Crews steady a robot's camera by a grip on a rod. This part fixes the rod to the camera plate.

The datum is the end face of the plate, and its upper edge.

- The plate is 18 mm thick. Its end face has two M4 threads, 12 mm deep, 12 mm apart and 9 mm below the upper edge.
- The rod is 14.92 mm thick. It runs square to the face, midway between the threads and 10 mm above the upper edge, and continues over the plate.
- The grip is 28 mm thick and starts 22 mm from the face. A hand pulls up or down with 250 N, 52 mm from the face.
- A camera's side may stand 19.5 mm from the rod's axis, on one side. The other side is open.
- The rod must come out with a hex key.
- 100 robots a year, one each.

Hand force on a lever decides this part. At 52 mm, 250 N makes 13 N m, which the two M4 screws must hold against the edge of a thin plate. With the lower edge of the block as pivot, 7 mm from the screws, each takes 0.93 kN. An M4 screw bears that easily.

The block is 34 × 42 × 20 mm, milled from 6061 aluminium. Its 20 mm depth guides the rod well and still ends 2 mm short of the grip. The heads of the M4 screws stand 4 mm out, but their centres are 19.9 mm from the rod's axis, so they pass the grip's side with 2.4 mm to spare. Half its width is 17 mm, which clears the camera's side by 2.5 mm. The upper corners are rounded to 12 mm, since hands pass there.

The rod slides into a plain 15 mm bore. A split clamp would need a slot as well. One M5 screw from the open side presses on the rod and frees it with a hex key.

The model, in CadQuery:

```python
"""Rod clamp. Z = 0 is the end face of the camera plate, and Z points away from it. Y points up, with the plate's upper edge at Y = 232; the camera stands on the +X side."""

import cadquery as cq

CLEAR = {3: 3.4, 4: 4.5, 5: 5.5, 6: 6.6, 8: 9, 10: 11, 16: 17.5}
ROD_D = 15
ROD_AT = (-25, 242)
ROD_CLAMP_T = 20
ROD_CLAMP_BOLTS = [(-31, 223), (-19, 223)]
ROD_CLAMP = [(-42, 216, 3), (-8, 216, 3), (-8, 258, 12), (-42, 258, 12)]


def outline(points):
    """A polygon; a third number is that corner's radius."""
    sketch = cq.Sketch().polygon([p[:2] for p in points + points[:1]])
    for x, y, radius in points:
        corner = cq.selectors.NearestToPointSelector((x, y, 0))
        sketch = sketch.reset().vertices(corner).fillet(radius)
    return sketch.reset()


clamp = (
    cq.Workplane("XY")
    .placeSketch(outline(ROD_CLAMP))
    .extrude(ROD_CLAMP_T)
    .copyWorkplane(cq.Workplane("XY", origin=(0, 0, ROD_CLAMP_T)))
    .pushPoints([ROD_AT])
    .hole(ROD_D)
    .copyWorkplane(cq.Workplane("XY", origin=(0, 0, ROD_CLAMP_T)))
    .pushPoints(ROD_CLAMP_BOLTS)
    .hole(CLEAR[4])
    .copyWorkplane(cq.Workplane("YZ", origin=(ROD_CLAMP[0][0], 0, 0)))
    .pushPoints([(ROD_AT[1], ROD_CLAMP_T / 2)])
    .circle(5 / 2)
    .cutBlind(12)
)

result = clamp
```
